A ceramic blade that carries a wafer is clamped by its tang, 34 mm wide and 1.5 mm thick, in a pocket of the same width, 1.6 mm deep and 22 mm long, open at the front. One of these parts lies under each edge of the tang and sets the blade's roll, which must be adjustable by 6 mrad either way in steps below 1 mrad. The tang has to stand 0.1 to 0.3 mm proud of the pocket, so that the clamp plate above presses on it. Beside each edge the pocket opens into a round bay, 6 mm across and equally deep, with its centre 2 mm outside the pocket's wall and 11 mm from its rear end. The part must not slide out when the blade is off. Five blades a robot make 3,000 a year.

The thickness does the work here, so the part is cut by laser from stainless steel shim stock, whose thickness is already accurate. The drawn one is 0.3 mm; the same outline serves a set from 0.2 to 0.4 mm in steps of 0.02 mm. With 1.5 mm of tang in a 1.6 mm pocket, that leaves the blade 0.1 to 0.3 mm proud.

The strip is 17 × 5 mm and lies 0.2 mm from the pocket's wall. The middles of the two strips are then 28.6 mm apart, so one step rolls the blade 0.02/28.6 = 0.7 mrad, and the whole set covers 7 mrad either way.

A round ear, 5.5 mm across, sits in the 6 mm bay and joins the strip through a narrower neck. It keeps the shim from sliding forward out of the open pocket. The corners are rounded to 1 mm.

The part in FreeCAD (millimetres):

```python
"""Tang shim. Lies under one edge of a blade's tang, caught by its ear. Each is picked from a set of 0.2 to 0.4 in steps of 0.02, which rolls the blade by 0.7 mrad a step."""

import FreeCAD as App
import Part
from FreeCAD import Vector

TANG_HALF = 17
TANG_SHIM, SHIM_EAR = (17, 5, 0.3), (2, 6)  # length, width, thickness; how far outside the pocket the bay for its ear lies, and the bay's diameter

length, width, thickness = TANG_SHIM
shim = Part.makeBox(length, width, thickness, Vector(-length / 2, 0.2 - TANG_HALF, 0))
shim = shim.makeFillet(1, [e for e in shim.Edges if e.BoundBox.ZLength > thickness / 2])
ear = Part.makeCylinder(SHIM_EAR[1] / 2 - 0.25, thickness, Vector(0, -TANG_HALF - SHIM_EAR[0], 0))

result = shim.fuse(ear).removeSplitter()
Part.show(result)
```
